Please design a clamp for a magnetometer array that an underwater vehicle carries ahead of it. It joins two tubes where they cross.

Both tubes are 30 mm in diameter, of plastic laminate that must not be crushed or drilled. With the lower tube's axis as datum, the upper one crosses it at right angles 33 mm higher. Either tube has to slide or turn while the array is levelled, with the other one already fixed.

The worst-placed clamps each carry about 80 N at launch. Magnetometers sit within 100 mm, so any metal must be small and non-magnetic. Sea water, and cold hands on deck: every adjustment must be reached from outside the crossing. Each vehicle takes twelve, so 144 a year, and there is no money for a mould.

Each tube gets a slit ring of its own with one M5 pinch screw, so one can be set while the other holds. The rings stand at right angles and are joined by a short column. That shape is awkward to mill, and 144 a year don't pay for a mould, so it is laser-sintered in PA12, which is non-magnetic.

The rings are 42 mm across and 36 mm long, bored 30.1 mm with a small lead-in at each mouth. Their length spreads the grip over the laminate. Between the tubes the wall is only 2.9 mm, since the axes are 33 mm apart.

A 2 mm slit lets each ring close. Both screw heads face away from the crossing, and the nuts sit in hexagonal pockets on the inner side, so one key is enough. Even at 1 kN of screw force, friction of 0.2 on both halves of a ring holds about 400 N, well over the 80 N.

CAD program (CadQuery, mm):

```python
"""Cross clamp."""

import math

import cadquery as cq

CLAMP_PLAY = 0.1
TUBE_D = 30
CROSSING = 33
RING_D, RING_W, PINCH_AT, PINCH_T, SLIT, NUT_POCKET = 42, 36, 27, 22, 2, 5
CLEAR = {3: 3.4, 4: 4.5, 5: 5.5, 6: 6.6, 8: 9}
NUTS = {5: (8, 4.7, 6.2), 6: (10, 5.2, 7), 8: (13, 6.8, 9.2)}  # ISO 7040, with nylon insert: flats, hexagon, height
X, Y, Z = cq.Vector(1, 0, 0), cq.Vector(0, 1, 0), cq.Vector(0, 0, 1)


def spot(x, y, z, way, x_dir):
    """A place whose z looks along way."""
    return cq.Plane(origin=(x, y, z), xDir=x_dir, normal=way)


def half_section(profile):
    """The face that is revolved about z."""
    return cq.Workplane("XZ").polyline([(d / 2, z) for d, z in profile]).close()


def pinch_nut():
    return spot(PINCH_AT, NUT_POCKET - PINCH_T / 2, 0, -Y, Z)


def pinch_rings(body, rings):
    """Adds slit rings, each with a lug for an M5 screw and a pocket for its nut."""
    ring_body = (
        cq.Workplane("XY")
        .cylinder(RING_W, RING_D / 2)
        .union(cq.Workplane("XY").box(PINCH_AT, PINCH_T, 16, centered=(False, True, True)))
        .union(cq.Workplane("XZ").center(PINCH_AT, 0).circle(8).extrude(PINCH_T / 2, both=True))
    )

    r, half = (TUBE_D + CLAMP_PLAY), RING_W / 2
    bore = half_section(
        [(0, -half - 9), (r + 1.6, -half - 9), (r + 1.6, -half), (r, 0.8 - half),
         (r, half - 0.8), (r + 1.6, half), (r + 1.6, half + 9), (0, half + 9)]
    ).revolve(360, (0, 0, 0), (0, 1, 0))
    slit = cq.Workplane("XY").box(PINCH_AT + 9, SLIT, RING_W, centered=(False, True, True))
    screw = cq.Workplane("XZ").center(PINCH_AT, 0).circle(CLEAR[5] / 2).extrude(PINCH_T / 2, both=True)
    nut = cq.Workplane(pinch_nut()).polygon(6, hexagon(NUTS[5][0] + 0.3)).extrude(NUT_POCKET + 1)

    for ring in rings:
        body = body.union(cq.Workplane(obj=ring_body.val().moved(cq.Location(ring))))
    for ring in rings:
        for cutter in (bore, slit, screw, nut):
            body = body.cut(cq.Workplane(obj=cutter.val().moved(cq.Location(ring))))
    return body


def hexagon(flats):
    """The diameter over the corners."""
    return flats / math.cos(math.radians(30))


CROSS_RINGS = [spot(0, 0, 0, Y, X), spot(0, 0, CROSSING, X, Y)]  # the lower tube runs along y, the upper one along x

clamp = cq.Workplane("XY", origin=(0, 0, CROSSING / 2)).cylinder(CROSSING - 12, RING_W / 2 - 1)
clamp = pinch_rings(clamp, CROSS_RINGS)

result = clamp
```
